- Carries an emergency stop at a wire stand, where the operator can hit it without looking.
- Datum: the top of the stand's steel table, 610 above the floor.
- The stop's box is 70 × 70 and 55 deep. It is held from behind by two M4 × 16 screws, 48 apart and level, which may enter it by up to 12.
- The button should be about 1 m above the floor and face away from the machine.
- Someone may slap it with 200 N.
- 10 a year; indoors.

With the table at 610, the box's middle goes 380 up, which puts the button 990 above the floor. A flat bar as wide as the box, 70, backs it fully and leaves no edge standing out. It is 415 long, so that it ends level with the box's top.

The slap bends the bar over its thin side: 200 N × 0.38 m = 76 N m. At 8 thick that makes 102 N/mm², safe in S235, and the button gives way by about 6 mm. With 6 thick it would be over 13 mm, which feels loose.

Eight also suits the screws: 8 of their 16 mm remain for the box. The bar is sawn, drilled with two 4.5 holes and welded upright onto the table.

The model, in FreeCAD:

```python
"""Stop post."""

import FreeCAD as App
import Part
from FreeCAD import Vector

STOP_POST_W = 70
STOP_POST_T = 8
STOP_BOX_Z = 380
STOP_BOX_HOLES = [(-24, 0), (24, 0)]

post = Part.makeBox(
    STOP_POST_W,
    STOP_POST_T,
    STOP_BOX_Z + STOP_POST_W / 2,
    Vector(-STOP_POST_W / 2, -STOP_POST_T, 0),
)
for u, v in STOP_BOX_HOLES:
    hole = Part.makeCylinder(
        4.5 / 2,
        STOP_POST_T + 2,
        Vector(u, -STOP_POST_T - 1, STOP_BOX_Z + v),
        Vector(0, 1, 0),
    )
    post = post.cut(hole)

result = post
Part.show(result)
```
